Design the sliding shelf of a dry cabinet; 2,400 a year. Vapour must pass through it to drying gel below.

- It runs in two channel rails, 497.6 mm apart between their backs and 16 mm high inside. The lower flanges are 17 mm wide and 2 mm thick.
- Beside its back, each lower flange has a slot 4 mm wide and 190.3 mm long, centred on the cabinet's mid-depth.
- The slots must stop the shelf at home, centred in the cabinet, and when drawn 180 mm. Lifted a little, it comes right out.
- The rails are 531 mm long; the room is 545 mm deep.
- Load: 300 N spread evenly, at home or drawn, with stress in the open section below 138 MPa.
- It carries boxes 400 mm square.
- The rails have a thin slippery coating that sharp edges would cut.
- Wiped with water and mild detergent.

Stainless 304 stands the wiping and needs no paint. I punch a flat blank and fold all four edges down, with return lips for stiffness.

The shelf is 495 x 515 mm. Across the span, 300 N x 495 / 8 = 18.6 N m. In 1.21 mm sheet with 12 mm front and rear edges the section modulus is about 203 mm³, which gives 92 MPa. The 36 vent holes of 20 mm stand in four groups and leave a solid band 180 mm wide at mid-span, where bending is greatest.

The sides are 13 mm deep, 1 mm more than the front and rear, so only their smooth folded soles rest on the coating.

A straight tab, 10 mm wide, reaches 2.5 mm below each sole into the rail's slot. It sits 90 mm behind the middle, so it meets one end of the slot at home and the other at 180 mm. The 3 mm above the shelf in the rail lets it lift clear. Drawn, I estimate 110 MPa in the sides, still to be tested.

CAD program (CadQuery, mm):

```python
"""Shelf."""

import cadquery as cq

SHELF_W = 495
SHELF_D = 515
SHELF_EDGE = 12
SHELF_T = 1.21
SHELF_SIDE = SHELF_EDGE + 1  # the sides alone run on the rails
EDGE_LIP, SIDE_LIP = 5, 6  # return lips stiffen the flanges, and give the sides a smooth sole
SHELF_DRAW = 180
STOP_W = 10
STOP_H = 2.5
STOP_RELIEF = 2
STOP_Y = SHELF_DRAW / 2  # behind the shelf's middle, where a drawn side bends little
VENT_D, VENT_PITCH, VENT_GROUPS = 20, 50, (300, 310)
BEND_R, SHELF_NOTCH, NOTCH_R = 1.25, 6, 3
BOTH = (-1, 1)
QUARTERS = [(sx, sy) for sy in BOTH for sx in BOTH]  # front left, front right, rear left, rear right

heel = BEND_R + SHELF_T - SHELF_SIDE  # where a side bends into its lip
shelf = cq.Workplane("XY")
for plane, width, length, flange, lip in (("XZ", SHELF_W, SHELF_D, SHELF_SIDE, SIDE_LIP), ("YZ", SHELF_D, SHELF_W, SHELF_EDGE, EDGE_LIP)):
    run = length / 2 - SHELF_NOTCH
    section = cq.Workplane(plane, origin=(0, 0, -flange / 2))
    outside = cq.Sketch().rect(width, flange).vertices().fillet(BEND_R + SHELF_T)
    inside = cq.Sketch().rect(width - 2 * SHELF_T, flange - 2 * SHELF_T).vertices().fillet(BEND_R)
    channel = (
        section.placeSketch(outside).extrude(run, both=True)
        .cut(section.placeSketch(inside).extrude(run, both=True))
        .cut(section.center(0, -flange / 2).rect(width - 2 * lip, flange).extrude(run, both=True))
    )
    shelf = shelf.union(channel)
shelf = shelf.edges("|Z").edges(">Z").fillet(NOTCH_R)

# the stop tabs stay straight between two reliefs
reliefs = (
    cq.Workplane("YZ", origin=(0, STOP_Y, heel))
    .moveTo(0, -SHELF_SIDE / 2)
    .rect(STOP_W + 2 * STOP_RELIEF, SHELF_SIDE)
    .extrude(SHELF_W, both=True)
    .rarray(STOP_W + STOP_RELIEF, 1, 2, 1)
    .circle(STOP_RELIEF / 2)
    .extrude(SHELF_W, both=True)
)
stops = (
    cq.Workplane("XY", origin=(0, 0, -SHELF_SIDE - STOP_H))
    .pushPoints([(s * (SHELF_W - SHELF_T) / 2, STOP_Y) for s in BOTH])
    .box(SHELF_T, STOP_W, heel + SHELF_SIDE + STOP_H, centered=(True, True, False))
)
shelf = shelf.cut(reliefs).union(stops)

vents = [
    (sx * VENT_GROUPS[0] / 2 + i * VENT_PITCH, sy * VENT_GROUPS[1] / 2 + j * VENT_PITCH)
    for sx, sy in QUARTERS
    for i in (-1, 0, 1)
    for j in (-1, 0, 1)
]
shelf = shelf.copyWorkplane(cq.Workplane("XY")).pushPoints(vents).hole(VENT_D)

result = shelf
```
